An ultrasonic distance sensor hangs under the nose of a robot car, where it is the first thing to hit a wall. Design the piece that holds it.

Datum: middle of the sensor board's front face; up and back are positive.
- Board: 45 × 20 × 1.6 mm, Ø1.8 holes at ±20.7 across and ±8.2 up.
- On its back: chips within ±16 mm across; a cable socket from 3.6 to 9.4 up, whose plug reaches 11.4 back and is pulled out backward.
- Two sensor cans, Ø16, point forward and must stay free.
- Deck: 3 mm sheet, underside at +21.5, with two Ø3.3 holes at ±7 across, 7.1 back.
- Floor at −22.5.
- Knock: 100 N straight back on the cans.
- The sensor must be replaceable without tools.
- 3,000 a year.

The knock goes straight back, so the board should lean on something solid, and clips should only keep it from falling forward. I mould that in ABS.

Two legs, 2.8 mm wide, stand behind the board's ends, outside chips and socket. They deepen from 2.8 mm at the foot to 15 mm under the flange. There each leg sees 50 × 19 = 950 N mm over 2.8 × 15²/6 = 105 mm³, or 9 MPa. The flange reaches 16 mm back from the seat. Under the knock it pivots on its rear edge, 10.5 mm behind the two M3 screws, which puts about 100 N on each. Ribs 5.5 mm apart stop their nuts from turning.

Four Ø1.5 pins locate the board. Beside the legs hang two spring arms, 1.8 mm thick, whose hooks overlap the board's edge by 0.75 mm. Bent that far over 16 mm, they strain 3 × 1.8 × 0.75 / (2 × 16²) = 0.8 %, which ABS takes every time. The slit between leg and arm lets the mould's core reach behind the hook.

The model, in build123d:

```python
"""Ranger bracket. The HC-SR04 sits on four pins against two legs, and two hooks keep it there; the origin is the middle of its front face."""

from build123d import *

UP = (Align.CENTER, Align.CENTER, Align.MIN)
SIDES = (1, -1)
DRAFT = 0.6
M3_CLEAR = 3.3
DECK_Z = 44
PCB_T = 1.6
RANGER = (45, 20)
RANGER_Y = -155
RANGER_Z = 22.5
RANGER_HOLES = (41.4, 16.4)
BRACKET_T, BRACKET_WEB, BRACKET_LEG, BRACKET_FLANGE, BRACKET_PIN = 2.5, 2, 2.8, 16, 1.5
SNAP_X, SNAP_T, SNAP_L, SNAP_DEPTH, SNAP_SLIT, SNAP_BARB, SNAP_PLAY = 22.65, 1.8, 6, 7, 1.05, 0.9, 0.2
BRACKET_HOLE, NUT_WAY, NUT_RIB = (7, -147.9), 5.5, (1.3, 1.9)


def row(count, pitch):
    """Places of a row of pins about its middle."""
    return [(k - (count - 1) / 2) * pitch for k in range(count)]


DECK_BRACKET_HOLES = [(s * BRACKET_HOLE[0], BRACKET_HOLE[1]) for s in SIDES]
BRACKET_TOP = DECK_Z - RANGER_Z

seat, under, width = Plane.XZ.offset(-PCB_T), BRACKET_TOP - BRACKET_T, 2 * (SNAP_X + SNAP_T)
foot, leg_pitch = -RANGER[1] / 2, 2 * (SNAP_X - SNAP_SLIT) - BRACKET_LEG
hanging = (Align.CENTER, Align.MAX)
with BuildPart() as bracket:
    with BuildSketch(seat):  # legs, which take a knock on the cans
        with Locations([(x, under + 1) for x in row(2, leg_pitch)]):
            Rectangle(BRACKET_LEG, under + 1 - foot, align=hanging)
    extrude(amount=-BRACKET_FLANGE, taper=DRAFT)
    with BuildSketch(Plane.YZ):
        Polygon((PCB_T, foot), (PCB_T + BRACKET_LEG, foot), (PCB_T + BRACKET_FLANGE - 1, under), (PCB_T + BRACKET_FLANGE - 1, BRACKET_TOP), (PCB_T, BRACKET_TOP), align=None)
    extrude(amount=width, both=True, mode=Mode.INTERSECT)
    for places, size, depth in (([(0, BRACKET_TOP)], (width, BRACKET_T), BRACKET_FLANGE),  # flange under the deck
                                ([(0, under + 1)], (leg_pitch, under - RANGER[1] / 2), BRACKET_WEB),  # web over the board
                                ([(x, under + 1) for x in row(2, width - SNAP_T)], (SNAP_T, under + 1 + SNAP_L / 2), SNAP_DEPTH),  # spring arms
                                ([(x + s * (NUT_WAY + NUT_RIB[0]) / 2, under + 1) for x, y in DECK_BRACKET_HOLES for s in SIDES], (NUT_RIB[0], NUT_RIB[1] + 1), 9)):  # keep the M3 nuts from turning
        with BuildSketch(seat):
            with Locations(places):
                Rectangle(*size, align=hanging)
        extrude(amount=-depth, taper=DRAFT)
    with BuildSketch():  # hooks
        nose = [(0, PCB_T), (0, -SNAP_PLAY), (-SNAP_BARB, -SNAP_PLAY), (-SNAP_BARB, -0.5), (0.3, -1.4), (SNAP_T, -1.4), (SNAP_T, PCB_T)]
        for s in SIDES:
            Polygon(*[(s * (SNAP_X + x), y) for x, y in nose[::s]], align=None)
    extrude(amount=SNAP_L / 2, both=True)
    with Locations([seat * Pos(x, z) for x in row(2, RANGER_HOLES[0]) for z in row(2, RANGER_HOLES[1])]):
        Cone(BRACKET_PIN / 2, BRACKET_PIN / 2 - 0.1, PCB_T + 0.6, align=UP)
    with Locations([(x, y - RANGER_Y, BRACKET_TOP) for x, y in DECK_BRACKET_HOLES]):
        Hole(M3_CLEAR / 2, BRACKET_T + 0.1)

result = bracket.part
```
